- The power control that a user pushes with a fingertip on the side of a round white housing.
- Datum: the housing's vertical axis, x outward through the switch, heights from the table.
- It drives a slide switch whose lever is 2.4 mm square, centred 39.2 mm high, with its tip at x = 77. The switch body ends at x = 71.3. Travel is 4 mm, straight and level, across x.
- It is reached through a window 41 mm long and 5.3 mm high. The wall there is 2.2 mm thick, with an outer radius of 79.7 mm at the lever's height. It also draws in toward the table: its outer profile is an arc of 70.5 mm radius, centred 12 mm from the axis and 58.8 mm high.
- Nobody may see or poke past it into the housing at either end of travel.
- It goes on without tools. 10,000 a year.

The slider moves straight while the wall is round, and that decides most of it. I mould it in ABS to match the housing.

A curved flange, 48 x 7 mm and 1.3 mm thick, closes the window from behind. With 2 mm of travel each way it still overlaps the 41 mm window by about 1.5 mm. Its ends approach the wall by roughly 2 x 24 / 77 = 0.6 mm as it moves, so it stands 1.1 mm behind the wall.

The finger bar is about 32 mm long and 3.4 mm high, and stands 0.4 mm proud at mid-travel: enough to feel, too little to catch.

A stem reaches back to x = 72, which leaves 0.7 mm to the switch body. Its socket grips the lever for 5 mm and bottoms on the tip, so the lever sets the depth. A plain 2.3 mm socket is too tight: 0.1 mm on 2.4 mm is 4%, and ABS yields at about 2%, so the slider won't go on by hand and its socket may split. I make the socket 2.5 mm square, with a pointed crush rib 0.15 mm high along two adjoining sides; each bites by 2.4 + 0.15 - 2.5 = 0.05 mm. That flattens its tip to a width of 0.1 mm, which at about 45 MPa presses with 0.1 x 5 x 45 = 23 N. With friction of 0.3 on both sides of the lever, the two ribs take about 2 x 2 x 0.3 x 23 = 28 N to push on, which a thumb can do. The wall behind a rib, 1.1 mm thick over a span of 3.6 mm, bends at only (23 x 3.6 / 8) / (5 x 1.1² / 6) = 10 MPa. The socket sits 0.05 mm toward its ribs, so that the slider stays centred on the lever. The flange behind the wall keeps the slider from coming off outward.

CAD program (CadQuery, mm):

```python
"""Slider. The power slider, drawn at mid-travel; it bottoms on the switch's lever, and its flange closes the window from behind."""

import math
import cadquery as cq

DRAFT = 0.75
SOCKET_PLAY, CRUSH_RIB = 0.1, 0.15  # the ribs take up the play and bite by the difference
BOWL_ARC_R, BOWL_ARC_AT, BOWL_WALL = 70.5, (12, 58.8), 2.2
SLIDER = (32, 3.4)
SLIDER_Z = 39.2
SLIDER_PROUD = 0.4
SLIDER_FLANGE = (48, 7)
SLIDER_INSET = (1.1, 2.4)
SWITCH_X, SWITCH_BODY, LEVER, LEVER_TIP = 68, (6.6, 12.7, 7), 2.4, 77


def leg(hypotenuse, other):
    return math.sqrt(max(hypotenuse**2 - other**2, 0))


def barrel(radius_at, low, high):
    """A solid of revolution between two heights, its flank one arc."""
    flank = [(radius_at(z), z) for z in (low, (low + high) / 2, high)]
    return (
        cq.Workplane("YZ")
        .moveTo(*flank[0])
        .threePointArc(flank[1], flank[2])
        .lineTo(0, high)
        .lineTo(0, low)
        .close()
        .revolve(360, (0, 0, 0), (0, 1, 0))
    )


def bowl_radius(z, inset=0):
    return BOWL_ARC_AT[0] + leg(BOWL_ARC_R - inset, BOWL_ARC_AT[1] - z)


def bowl_body(inset, low, high):
    return barrel(lambda z: bowl_radius(z, inset), low, high)


front, back = (BOWL_WALL + inset for inset in SLIDER_INSET)
socket_x = SWITCH_X + SWITCH_BODY[0] / 2 + 0.7

flange = (
    cq.Workplane("YZ", origin=(60, 0, SLIDER_Z))
    .rect(*SLIDER_FLANGE)
    .extrude(20)
    .edges("|X")
    .fillet(1)
    .intersect(bowl_body(front, 30, 50))
    .cut(bowl_body(back, 29, 51))
)

bar = (
    cq.Workplane("YZ", origin=(70, 0, SLIDER_Z))
    .placeSketch(cq.Sketch().rect(SLIDER[0] + 0.2, SLIDER[1] + 0.2).vertices().fillet(1.1))
    .extrude(14, taper=DRAFT)
    .intersect(bowl_body(-SLIDER_PROUD, 30, 50))
    .cut(bowl_body(front + 0.5, 29, 51))
)

stem = (
    cq.Workplane("ZY", origin=(78, 0, SLIDER_Z))
    .rect(LEVER + 2.6, LEVER + 2.6)
    .extrude(78 - socket_x, taper=DRAFT)
    .intersect(bowl_body(back - 0.5, 30, 50))
)

# the lever lies on the two plain sides
socket = (
    cq.Workplane("YZ", origin=(socket_x, 0, SLIDER_Z))
    .center(SOCKET_PLAY / 2, SOCKET_PLAY / 2)
    .rect(LEVER + SOCKET_PLAY, LEVER + SOCKET_PLAY)
    .extrude(LEVER_TIP - socket_x)
)

# crush ribs: square bars on edge, half sunk in the wall
ribbed = LEVER / 2 + SOCKET_PLAY
ribs = (
    cq.Workplane("YZ", origin=(socket_x, 0, SLIDER_Z))
    .pushPoints([(ribbed, 0), (0, ribbed)])
    .polygon(4, 2 * CRUSH_RIB)
    .extrude(LEVER_TIP - socket_x)
)

result = flange.union(bar).union(stem).cut(socket).union(ribs)
```
